In a small servo, one gear has to turn on a pin directly above the motor's pinion, over a fixed hood that covers that pinion. This is its wheel.

From the toothed rim's lower face, upward, in mm:
- Hood: Ø7.2 up to 1.05, then a boss of Ø4.5 up to 3.4. Neither may be touched.
- Driving pinion: 12 teeth, module 0.3, 20°, shift +0.4, at 9.0 centres, from -0.45 to 1.7.
- Above 1.75 another gear of Ø7.4 turns on that same axis, 9.0 away.
- The wheel is carried by its own pinion: 10 teeth, module 0.4, shift +0.4, turned down to Ø4.20, entering from a shoulder at 5.0 down to 3.45.
- Load: 0.038 N m on the driving pinion at stall (0.13 N m on this wheel), a third lasting.
- Teeth within 0.02 of true.

Number needed: 50,000 a year.

The rim must run low, beside the hood, while the hub sits above it. That makes a hat, turned from bar in one piece.

The crown is 9.8 mm outside and 7.8 mm inside. It clears the hood by 0.3 mm a side and the neighbouring gear by 0.4 mm. A web of 1.5 mm closes it, 0.1 mm above the boss.

The centres call for 48 teeth with a shift of -0.4; the face is 1.4 mm. Contact stress at stall is 0.418 x √(22.5 x 210,000 / (1.4 x 0.493)), about 1,090 MPa, and 630 lasting. Heat-treated 42CrMo4 carries that, and as the bar is treated before cutting, nothing warps afterwards.

The hole is broached to follow the pinion's teeth. It measures 4.17 mm across the grooves, so it grips the 4.20 mm tooth tips by 0.03 mm. The flanks have 0.02 mm of play each: the press drives, and the form takes over if it slips.

The part in CadQuery (millimetres):

```python
"""Second wheel. Hat-shaped: it covers the fixed hood over the motor's pinion."""

import math
import cadquery as cq


class Teeth:
    def __init__(self, module, count, shift, backlash, topping=0, angle=20):
        self.module, self.count, self.shift = module, count, shift
        self.backlash, self.topping, self.angle = backlash, topping, angle


LEAD_IN = 0.3
WHEEL_2 = Teeth(0.3, 48, -0.4, 0.05)
PINION_2 = Teeth(0.4, 10, 0.4, 0.01)
WHEEL_2_T = 1.4
SPIGOT_2_D = 4.2
HAT_D, HAT_BORE, HAT_H, HAT_WEB = 9.8, 7.8, 5, 1.5
SPIGOT_PRESS = 0.03
FLANK_PLAY = 0.04  # a keyed hole's grooves are wider than the teeth, so that a wheel is pressed on their ground tips only
KEYED_2_D = SPIGOT_2_D - SPIGOT_PRESS


def polar(r, angle):
    return r * math.cos(math.radians(angle)), r * math.sin(math.radians(angle))


def tip_d(teeth):
    return teeth.module * (teeth.count + 2 + 2 * teeth.shift) - teeth.topping


def root_d(teeth):
    return teeth.module * (teeth.count - 2.5 + 2 * teeth.shift)


def half_tooth(teeth, r):
    """Half the angle that an involute tooth takes up at radius r."""
    pitch_r, alpha = teeth.module * teeth.count / 2, math.radians(teeth.angle)
    thick = teeth.module * (math.pi / 2 + 2 * teeth.shift * math.tan(alpha)) - teeth.backlash
    here = math.acos(min(pitch_r * math.cos(alpha) / r, 1))
    return math.degrees(thick / (2 * pitch_r) + math.tan(alpha) - alpha - math.tan(here) + here)


def gear_plan(teeth, outside=None):
    """Involute teeth with round roots; one tooth points along +x."""
    tip, root, pitch = (outside or tip_d(teeth)) / 2, root_d(teeth) / 2, 360 / teeth.count
    foot = root + 0.2 * teeth.module
    start = max(foot, teeth.module * teeth.count / 2 * math.cos(math.radians(teeth.angle)))
    flank = [(r, half_tooth(teeth, r)) for r in (start + (tip - start) * (k / 5) ** 1.5 for k in range(6))]
    foot_angle, tip_angle = flank[0][1], flank[-1][1]
    plan = cq.Workplane("XY").moveTo(*polar(foot, -foot_angle))
    for k in range(teeth.count):
        mid = k * pitch
        if start > foot:
            plan = plan.lineTo(*polar(start, mid - foot_angle))
        plan = (
            plan.spline([polar(r, mid - a) for r, a in flank[1:]], includeCurrent=True)
            .threePointArc(polar(tip, mid), polar(tip, mid + tip_angle))
            .spline([polar(r, mid + a) for r, a in flank[-2::-1]], includeCurrent=True)
        )
        if start > foot:
            plan = plan.lineTo(*polar(foot, mid + foot_angle))
        plan = plan.threePointArc(polar(root, mid + pitch / 2), polar(foot, mid + pitch - foot_angle))
    return plan.close()


def keyed_hole(pinion, d):
    """The broached hole that takes a pinion's turned-down teeth; d is across its grooves, whose flanks follow the teeth."""
    outer, inner, pitch = d / 2, keyed_hole_pilot(pinion) / 2, 360 / pinion.count
    middle = (inner + outer) / 2
    a, m, b = (half_tooth(pinion, r) + math.degrees(FLANK_PLAY / 2 / r) for r in (outer, middle, inner))
    plan = cq.Workplane("XY").moveTo(*polar(inner, -b))
    for k in range(pinion.count):
        mid = k * pitch
        plan = (
            plan.threePointArc(polar(middle, mid - m), polar(outer, mid - a))
            .threePointArc(polar(outer, mid), polar(outer, mid + a))
            .threePointArc(polar(middle, mid + m), polar(inner, mid + b))
            .threePointArc(polar(inner, mid + pitch / 2), polar(inner, mid + pitch - b))
        )
    return plan.close()


def keyed_hole_pilot(pinion):
    return round(root_d(pinion) + 0.6 * pinion.module, 1)


hat = (
    cq.Workplane("XY", origin=(0, 0, WHEEL_2_T))
    .circle(HAT_D / 2)
    .extrude(HAT_H - WHEEL_2_T)
    .faces(">Z")
    .edges()
    .chamfer(LEAD_IN)
)
bore = cq.Workplane("XY").circle(HAT_BORE / 2).extrude(HAT_H - HAT_WEB)

result = (
    gear_plan(WHEEL_2)
    .extrude(WHEEL_2_T)
    .union(hat)
    .cut(bore)
    .cut(keyed_hole(PINION_2, KEYED_2_D).extrude(HAT_H))
)
```
